A robot's wrist link is driven by a round output flange, and this part joins the two. Measure from the flange's end face. The flange is 55.94 mm across, with eight radial M4 threads 4.5 mm behind the face, a 3 mm dowel at 14 mm radius that stands out 4 mm, and a 21 mm hub that stands out 6 mm. The gear behind it is 70 mm across, and its screw heads end 12.5 mm behind the face; the fixed link starts at 20 mm. The wrist's seat lies 7 mm ahead: a 30 mm bore, eight M4 threads on a 42 mm circle and, on the same circle midway between two of them, a hole for a 4 mm dowel. Both dowels and one radial thread lie at the same angle. The joint peaks at 36 N m. Its gear should be covered against dust, within 88 mm diameter. Sixty a year.

Once the wrist is on, nobody can reach a screw along the axis. So the part is a cup: it is first screwed to the wrist from inside, then slid over the flange and held by eight radial screws.

The floor is 7 mm thick. Its M4 heads are sunk 4.3 mm, so the flange can lie flat on it. A 29.94 mm spigot centres the wrist, a 56 mm bore centres the cup on the flange, and blind holes take both dowels. The 22 mm hole clears the hub.

The skirt opens to 71 mm over the gear, stays 1 mm off its screw heads and ends 1 mm before the fixed link.

At 36 N m each radial screw takes 36 / 0.028 / 8 = 161 N. The outside is 84 mm, but the countersunk heads sit 10.5 mm deep, close to the flange, so that the screws are sheared and not bent. All main faces are round: 6061-T6, turned in two chuckings, drilled and anodised.

The model, in build123d:

```python
"""Wrist ring. The flange's end face lies at z = 34.5, and z points to the wrist."""

from build123d import *

class Sizes:
    """A named set of sizes."""

    def __init__(self, **sizes):
        self.__dict__.update(sizes)


CLEARANCE = {2.5: 2.9, 3: 3.4, 4: 4.5, 5: 5.5, 6: 6.6, 8: 9, 10: 11}
SINK = {2.5: 5.2, 3: 6.2, 4: 7.8, 5: 9.5, 6: 11, 8: 14, 10: 18}
LEAD_IN = 0.5
PLAY = 0.06
PILOT_PLAY = 0.02
BOND = 0.05
RING_D = {1: 124, 2: 124, 3: 112, 4: 98, 5: 84, 6: 84}
CONE_HEAD = 2.24
HEAD_ROOM = 0.3
RADIAL_SCREW = 4
RADIAL_COUNT = 8
RING_GAP, SPIGOT_H, DOWEL_D, DOWEL_L = 1, 2.5, 4, 10
WIDE_BOARD = dict(board_d=76, board_hole=14, board_flat=28, mouth_r=24, outlet_r=19, plug_l=8, plug_h=2.5, harness_pins=(-7.5, -2.5, 7), outlet_side=1,
                  phase_pins=(-3.5, 0, 3.5), brake_pin=-12.5, encoder_pin=13.3)
SMALL_BOARD = dict(board_d=56, board_hole=12, board_flat=18.5, mouth_r=18, outlet_r=14, plug_l=3.5, plug_h=1.5, harness_pins=(-5, -3, 5.5), outlet_side=-1,
                   phase_pins=(-3, -1, 1), brake_pin=-11, encoder_pin=12.2)
HALF_BRIDGES, FET_PITCH = [(9.5, -18.5, 0), (19, 0, 90), (9.5, 18.5, 0)], 7.4      
LARGE = Sizes(tag=25, joints=(1, 2), od=110, circle=102, screw=4, screw_l=35, keeper_l=20, count=12, spline_count=16, body_d=92, seat_t=11,
              flange_t=6, adapter_t=4, outer_h=13, race_d=88, flex_d=62, spline_d=85, spline_h=10, spline_circle=77, spline_screw_l=14,
              out_d=94, neck_d=88, rim_t=4.5, out_seal_d=67, out_t=10, floor_t=11, ring_w=32, dowel=6, dowel_l=12, dowel_r=26,
              link_circle=76, link_screw=5, link_screw_l=14, link_t=11, pilot_d=50,
              stator_d=85, air_d=57, stack=20, winding=6, bearing=(30, 42, 7), race=33.8, lip_d=36, seal_d=37, hub_d=49, rotor_bore=33, end_d=28, shaft_bore=23.5,
              tube_d=22, tube_bore=18, tube_bearing=(20, 27, 4), brake_d=80, brake_l=16, brake_circle=70, small=3, brake_screw_l=16, brake_grip=9.5,
              track_d=50, inner_track_d=34, carrier_d=86, carrier_flat=29, boss_circle=64, lead_r=34, lead_d=5, wire_d=2.6, phase_d=2, bend=8, **WIDE_BOARD,
              watts=630, motor_nm=2, brake_nm=2, rated=140, peak=200, grams=(150, 400, 560, 170, 680, 190, 400))
MEDIUM = Sizes(tag=20, joints=(3, 4), od=90, circle=84, screw=3, screw_l=30, keeper_l=16, count=12, spline_count=16, body_d=76, seat_t=10,
               flange_t=5, adapter_t=3.5, outer_h=10.5, race_d=73, flex_d=50, spline_d=70, spline_h=8, spline_circle=62, spline_screw_l=12,
               out_d=78, neck_d=73, rim_t=3.5, out_seal_d=54, out_t=9, floor_t=9, ring_w=30, dowel=6, dowel_l=12, dowel_r=20,
               link_circle=60, link_screw=4, link_screw_l=12, link_t=9, pilot_d=40,
               stator_d=70, air_d=47, stack=12, winding=6, bearing=(25, 37, 7), race=28.8, lip_d=31, seal_d=32, hub_d=43, rotor_bore=28, end_d=23, shaft_bore=18,
               tube_d=16, tube_bore=13, tube_bearing=(15, 21, 4), brake_d=69, brake_l=15, brake_circle=60, small=3, brake_screw_l=16, brake_grip=9.5,
               track_d=46, inner_track_d=30, carrier_d=75, carrier_flat=26, boss_circle=64, lead_r=30, lead_d=5, wire_d=2.2, phase_d=1.7, bend=7, **WIDE_BOARD,
               watts=270, motor_nm=0.85, brake_nm=1, rated=62, peak=100, grams=(95, 205, 310, 95, 290, 85, 260))
SMALL = Sizes(tag=14, joints=(5, 6), od=70, circle=64, screw=3, screw_l=25, keeper_l=16, count=8, spline_count=8, body_d=56, seat_t=9,
              flange_t=4, adapter_t=3, outer_h=8, race_d=54, flex_d=35, spline_d=50, spline_h=6, spline_circle=44, spline_screw_l=12,
              out_d=56, out_seal_d=38, out_t=9, floor_t=7, ring_w=26, dowel=3, dowel_l=8, dowel_r=14,
              link_circle=42, link_screw=4, link_screw_l=10, link_t=8.5, pilot_d=30,
              stator_d=50, air_d=33, stack=8, winding=4.5, bearing=(20, 27, 4), race=22.4, lip_d=24.5, seal_d=26, hub_d=32.5, rotor_bore=22, end_d=18, shaft_bore=14,
              tube_d=13, tube_bore=10, tube_bearing=(12, 18, 4), brake_d=50, brake_l=10, brake_circle=42, small=2.5, brake_screw_l=12, brake_grip=7.5,
              track_d=34, inner_track_d=25, carrier_d=56, carrier_flat=19.5, boss_circle=47, lead_r=22.5, lead_d=4, wire_d=1.7, phase_d=1.3, bend=5.5, **SMALL_BOARD,
              watts=90, motor_nm=0.27, brake_nm=0.35, rated=14, peak=36, grams=(55, 105, 130, 35, 105, 28, 110))
LIP_T = 1.5
FLEX_T = 4
TAIL_L = 4
FLAT_DEPTH = 0.8
TRACK_H = 7
READ_GAP = 0.6
BOARD_T = 1.6
CARRIER_GRIP = 9.5
BOSS_H = 6                                                 
HUB_H = 6
HUB_WALL = 4.5
HUB_LIP = 1
SET_SCREW_L = 4
GUARD_T = 1.2
TUBE_SCREW_Z = 2.2
TUBE_KEY_ANGLE = 315
TUBE_KEY_IN = 0.9
SEAT_DOWEL_ANGLE = 90
OVAL_WALL = 1.5
GRIP_LIP_T = 1
GRIP_GAP = 0.5
END_FLOAT = 0.3
BRAKE_START, BOSS_START, CARRIER_START = 30, 60, 75
for s in (LARGE, MEDIUM, SMALL):
    s.adapter_top = s.flange_t + s.adapter_t
    s.flex_top = s.adapter_top + FLEX_T
    s.outer_top = s.flex_top + s.outer_h
    s.spline_top = s.outer_top + 0.5 + s.spline_h
    s.out_top = s.spline_top + s.out_t
    s.top = s.out_top + s.floor_t                          # the face that carries the next link
    s.face = s.top - s.ring_w - RING_GAP                   # the end face of the fixed link
    s.front_bearing = s.flange_t - SPIGOT_H
    s.bearing_seat = s.bearing[1] + PILOT_PLAY             
    s.seal_z = s.front_bearing + s.bearing[2] + LIP_T
    s.wave_z = s.spline_top - s.spline_h - 2
    s.core_top = s.front_bearing - 1 - s.winding
    s.core_bottom = s.core_top - s.stack
    s.floor = s.core_bottom - s.winding - 1
    s.rear = s.floor - s.bearing[2] - LIP_T
    s.brake_rear = s.rear - s.brake_l
    s.head_z = s.brake_rear - TRACK_H - READ_GAP           
    s.tube_end = s.head_z - s.tube_bearing[2]
    s.carrier_back = s.tube_end - GRIP_GAP - GRIP_LIP_T - OVAL_WALL
    s.board_z = s.carrier_back - BOSS_H
    s.plug_z = s.board_z - BOARD_T - s.plug_h
    s.lip_top = s.out_top + HUB_H - GUARD_T
    s.tube_top = s.lip_top - HUB_LIP
    s.bundle = (-s.wire_d, 0, s.wire_d)
    s.spline_grip = s.out_t - s.screw - 0.5
    s.link_grip = s.floor_t - s.link_screw - 0.3
    s.half = 180 / s.count
    s.gear_pilot, s.carrier_pilot, s.journal, s.flats = s.race_d + 1, s.brake_d + 1, s.tube_bearing[0], s.end_d - 2 * FLAT_DEPTH
    s.flex_seal_d, s.felt_d, s.grip_bore = s.gear_pilot + 2, s.end_d + 5, s.tube_bearing[1] - 2
    s.out_hub_d = s.journal + 2 * HUB_WALL
RADIAL_Z = SMALL.spline_top + SMALL.out_t / 2
RADIAL_R = SMALL.out_d / 2 + RADIAL_SCREW - 0.5            # the heads lie deep, so that the screws are sheared and not bent
UP, DOWN = (Align.CENTER, Align.CENTER, Align.MIN), (Align.CENTER, Align.CENTER, Align.MAX)
FLIP = Rot(180, 0, 0)


def circle_of(d, count, start=0, z=0):
    """Places on a bolt circle."""
    return [Rot(0, 0, start + 360 * k / count) * Pos(d / 2, 0, z) for k in range(count)]


def round_of(r, count, z):
    """Places round a rim, facing outward."""
    return [Rot(0, 0, 360 * k / count) * Pos(r, 0, z) * Rot(0, 90, 0) for k in range(count)]


def profile(*corners):
    """Half the section of a turned piece, from corners (diameter, z) or (diameter, z, chamfer)."""
    points = []
    for k, corner in enumerate(corners):
        here, before, after = (Vector(c[0] / 2, c[1]) for c in (corner, corners[k - 1], corners[(k + 1) % len(corners)]))
        points += [here + (other - here).normalized() * corner[2] for other in (before, after)] if len(corner) > 2 else [here]
    return Face(Wire.make_polygon([(p.X, 0, p.Y) for p in points]))


def drilled(places, d, depth):
    with Locations(*places):
        Cylinder(d / 2, depth, align=DOWN, mode=Mode.SUBTRACT)


def counterbored(seats, d, grip, sunk=30):
    """Holes for screws whose heads bear at the seats."""
    drilled(seats, CLEARANCE[d], grip)
    with Locations(*seats):
        Cylinder(SINK[d] / 2, sunk, align=UP, mode=Mode.SUBTRACT)


def countersunk(tops, d, depth):
    """Holes for screws whose flat heads end at the places, at the bottom of a counterbore."""
    wide = CONE_HEAD * d + HEAD_ROOM
    drilled(tops, CLEARANCE[d], depth)
    with Locations(*[top * Pos(0, 0, HEAD_ROOM / 2) for top in tops]):
        Cone(d / 2, wide / 2, (wide - d) / 2, align=DOWN, mode=Mode.SUBTRACT)
        Cylinder(wide / 2, 30, align=UP, mode=Mode.SUBTRACT)


for s in (LARGE, MEDIUM, SMALL):
    s.seat_screws = circle_of(s.circle, s.count, s.half, s.outer_top)
    s.keepers = circle_of(s.circle, 2, 0, s.keeper_l + 0.5)
    s.spline_screws = circle_of(s.spline_circle, s.spline_count, 180 / s.spline_count, s.spline_top + s.spline_grip)
    s.link_screws = [p * FLIP for p in circle_of(s.link_circle, s.count, s.half, s.top - s.link_grip)]
    s.brake_screws = [p * FLIP for p in circle_of(s.brake_circle, 3, BRAKE_START, s.rear - s.brake_grip)]
    s.carrier_screws = [p * FLIP for p in circle_of(s.brake_circle, 3, CARRIER_START, s.brake_rear - CARRIER_GRIP)]
    s.bosses = [p * FLIP for p in circle_of(s.boss_circle, 3, BOSS_START, s.board_z)]
    s.tube_screws = round_of(s.journal / 2 + SET_SCREW_L, 4, s.out_top + TUBE_SCREW_Z)[1:3]
    s.tube_key = Rot(0, 0, TUBE_KEY_ANGLE) * round_of(s.journal / 2 - TUBE_KEY_IN, 1, s.out_top + TUBE_SCREW_Z)[0]
    s.seat_dowel, s.flange_dowel = circle_of(s.circle, 1, SEAT_DOWEL_ANGLE)[0], Pos(s.dowel_r, 0, s.out_top)
    s.gap_pads = [Pos(0, 0, s.board_z) * FLIP * Pos(x, y) * Rot(0, 0, turn) * Pos(-FET_PITCH / 2, 0) for x, y, turn in HALF_BRIDGES if s is not SMALL]
    s.ring_set_screw = round_of((s.flats - BOND) / 2 + SET_SCREW_L, 4, s.brake_rear - (TAIL_L + END_FLOAT) / 2)[1]
    s.bearing_z = (s.floor - s.bearing[2], s.front_bearing)
RADIAL_SCREWS = round_of(RADIAL_R, RADIAL_COUNT, RADIAL_Z)


def ring_skirt(s, d, bore):
    """The corners of a ring's skirt, which covers the gear and its screws."""
    bottom, heads = s.face + RING_GAP, s.outer_top + s.screw + 1
    return [(bore, heads, 0.8), (s.od + 1, heads), (s.od + 1, bottom), (d, bottom, LEAD_IN)]


def link_spigot(s):
    """The corners of the spigot that centres a link."""
    return [(s.pilot_d - PLAY, s.top), (s.pilot_d - PLAY, s.top + SPIGOT_H, LEAD_IN)]


def link_holes(s):
    """The link's screws, and the dowels that clock the link on one side and the output flange on the other."""
    counterbored(s.link_screws, s.link_screw, s.link_grip, s.floor_t - s.link_grip)
    drilled([Pos(s.link_circle / 2, 0, s.top)], DOWEL_D, DOWEL_L / 2)
    drilled([s.flange_dowel * FLIP], s.dowel, s.dowel_l / 2 + 0.5)


s, d, bore = SMALL, RING_D[5], SMALL.pilot_d - 8
with BuildPart() as ring:
    revolve(profile((s.out_d, s.out_top), *ring_skirt(s, d, s.out_d), (d, s.top, LEAD_IN), *link_spigot(s), (bore, s.top + SPIGOT_H, 1), (bore, s.out_top)), Axis.Z)
    link_holes(s)
    countersunk(RADIAL_SCREWS, RADIAL_SCREW, RADIAL_SCREW + 1)

result = ring.part
```
